Design the thinnest, foremost section of a telescopic fishing rod. It slides inside a tube whose mouth has a 3.65 mm bore; behind the mouth the bore widens by 6.4 mm a metre for 40 mm, to 3.9 mm. Pulled out with up to 40 N, the section must lock there by itself against sliding and turning, never come out forward, and put its front end 329 mm ahead of the mouth. A tip guide with a socket of 2.7 mm bore, 10 mm deep, goes on that end, and its ring's centre sits 13 mm further ahead. A cast puts 4 N across the ring, and a fish 30 N, by which time the rod is strongly bent. It works in rain and grit and carries a coloured finish. We need 50,000 a year.

The section must bend a long way and lock in a bore under 4 mm, so there is no room for a latch. I make it solid, of glass fibre in phenolic resin (listed as bakelite), pressed and cured to shape.

The rear 28 mm is a bare cone with the seat's own taper, from 3.83 down to 3.65 mm. It wedges over its whole length, and its rear is 0.18 mm wider than the mouth, so it can't leave forward. Just ahead, the rod steps down to 3.55 mm, which leaves about 0.05 mm a side for paint to clear the mouth.

From there it tapers to 2.6 mm, which leaves 0.1 mm on the diameter for glue in the guide's socket. Total length is 329 + 28 = 357 mm. The worst place in a cast is the step: 4 N × 341 mm / 4.4 mm³ = 310 MPa, against 450 MPa for the laminate. The 30 N case depends on the bend and needs a test.

The part in CadQuery (millimetres):

```python
"""Tip section, along z from its rear end to its front; when it is locked, the tube's mouth is at z = 28."""

import cadquery as cq

WALL = {1: 1.4, 2: 1.2, 3: 1.2, 4: 1.25, 5: 1.2, 6: 1.2}
TAPER = 0.0014  # on the diameter, from a section's joint to its mouth
MOUTH_PLY = 0.1  # an extra turn of cloth inside each mouth forms the seat, with the taper of its land
LAND_RISE = 0.07  # a rear end is built up to one steeper cone, the land: it locks itself and takes up wear
PAINT_ROOM, LAND_EDGE = 0.05, 1  # ahead of its bare land a section steps down, so its paint clears the mouth
WEDGE = 0.005  # land and seat are so tight, on the diameter, at the end of the stroke
BUTT_MOUTH_D, TIP_D = 23.2, 2.6
STROKE = {2: 478, 3: 540, 4: 520, 5: 480, 6: 410, 7: 326}  # 846 closed, 3600 open
OVERLAP = {2: 75, 3: 65, 4: 55, 5: 45, 6: 35, 7: 28}  # of a locked joint
SLEEVE_L = {1: 13, 2: 13, 3: 13, 4: 9, 5: 9, 6: 11, 7: 10}
SLEEVE_T = {1: 0.6, 2: 0.6, 3: 0.6, 4: 0.5, 5: 0.5, 6: 0.5, 7: 0.3}
CORNER = 2  # inside radius of a drawn cup, in thicknesses
BRACE_D = 1
BRACE_Z = 9
SETBACK = {n: (CORNER + 1) * t for n, t in SLEEVE_T.items()} | {7: 0}
STACKED = SLEEVE_L | {7: SLEEVE_L[7] - BRACE_Z + BRACE_D / 2}  # closed, the tip's barrel sinks in as far as its brace
MOUTH_D, MOUTH_BORE = {1: BUTT_MOUTH_D}, {}
LENGTH = {}
for n in STROKE:
    reach = STROKE[n] + STACKED[n] + SETBACK[n - 1] - SETBACK[n]
    MOUTH_BORE[n - 1] = MOUTH_D[n - 1] - 2 * (WALL[n - 1] + MOUTH_PLY)
    MOUTH_D[n] = MOUTH_BORE[n - 1] + WEDGE - TAPER * reach
    LENGTH[n] = reach + OVERLAP[n]
REAR_D = {n: MOUTH_D[n] + TAPER * LENGTH[n] for n in STROKE}

neck = OVERLAP[7] + LAND_EDGE

# The cone, with the land at its rear. Ahead of its joint the tip tapers faster.
result = (
    cq.Workplane("XZ")
    .polyline([
        (0, 0),
        (REAR_D[7] / 2 + LAND_RISE, 0),
        ((MOUTH_BORE[6] + WEDGE) / 2, OVERLAP[7]),
        (REAR_D[7] / 2 - PAINT_ROOM - TAPER / 2 * neck, neck),
        (TIP_D / 2, LENGTH[7]),
        (0, LENGTH[7]),
    ])
    .close()
    .revolve(360, (0, 0, 0), (0, 1, 0))
)
```
